On an instrumented forearm crutch, a breakaway cable socket has to be carried beside the 22 mm aluminium tube, where the cord can fall back to the wearer's waist and its plug parts at a pull of 20 N; 20 are needed a year. The socket has a 10 mm barrel, 14 mm long, behind a 13 mm flange, with wires leaving at the rear; measured from the tube's axis and the top end of a circuit board on its side, the back of the socket's flange is 21 mm out on the board's side, 26 mm behind and 47 mm up, and the socket points back and up, 50 degrees from the tube. The hand grip begins 61 mm above the board, and the tube is straight and open at its lower end during assembly.

The socket is tilted 50 degrees to the tube and stands off to its side. Milled, that would take several set-ups; printed in PA12 it is one piece with no tool.

A closed ring, 27 mm outside and 24 mm high, slides up the tube from its open end and is glued. Its 22.4 mm bore leaves 0.2 mm all round for sintered play and adhesive. The height gives the glue length against tilting, and the ring fits between board and grip.

A sleeve, 15 mm outside with a 10.4 mm bore, takes the socket's barrel along its full 14 mm. The bore runs right through, so the wires leave at the rear. The socket is glued in, for the plug's pull draws it outward, where the flange doesn't hold it.

An arm of 7 x 10 mm joins the two at 45 degrees. The plug's 20 N acts about 20 mm from the ring: 400 N mm on the arm's weaker section, 10 x 7² / 6, is 5 MPa, far below what nylon bears.

The model, in CadQuery:

```python
"""Socket holder. z runs up the tube's axis from the crutch's tip, with the board's top end at 785; x points to the board's side and y behind."""

import cadquery as cq

PRINT_PLAY = 0.4
TUBE_D = 22
CRUTCH_BOARD_X = 21
HOLDER_D = 27
HOLDER_H = 24
HOLDER_Z = 820
BREAKAWAY_D = 10
BREAKAWAY_L = 14
BREAKAWAY = cq.Location((CRUTCH_BOARD_X, 26, 832), (-50, 0, 0))  # the seat of the socket's flange, with z the way the socket points

arm = (
    cq.Workplane("XY")
    .box(25, 7, 10, centered=(False, True, True))
    .rotate((0, 0, 0), (0, 0, 1), 45)
    .translate((0, 0, HOLDER_Z + 6))
)
seat = cq.Workplane(cq.Plane(BREAKAWAY))
tube = cq.Workplane("XY", origin=(0, 0, HOLDER_Z))

holder = (
    tube.circle(HOLDER_D / 2).extrude(HOLDER_H / 2, both=True)
    .union(arm)
    .union(seat.circle(BREAKAWAY_D / 2 + 2.5).extrude(-BREAKAWAY_L))
    .cut(seat.circle((BREAKAWAY_D + PRINT_PLAY) / 2).extrude(-2 * BREAKAWAY_L))
    .cut(tube.circle((TUBE_D + PRINT_PLAY) / 2).extrude(HOLDER_H, both=True))
)

result = holder
```
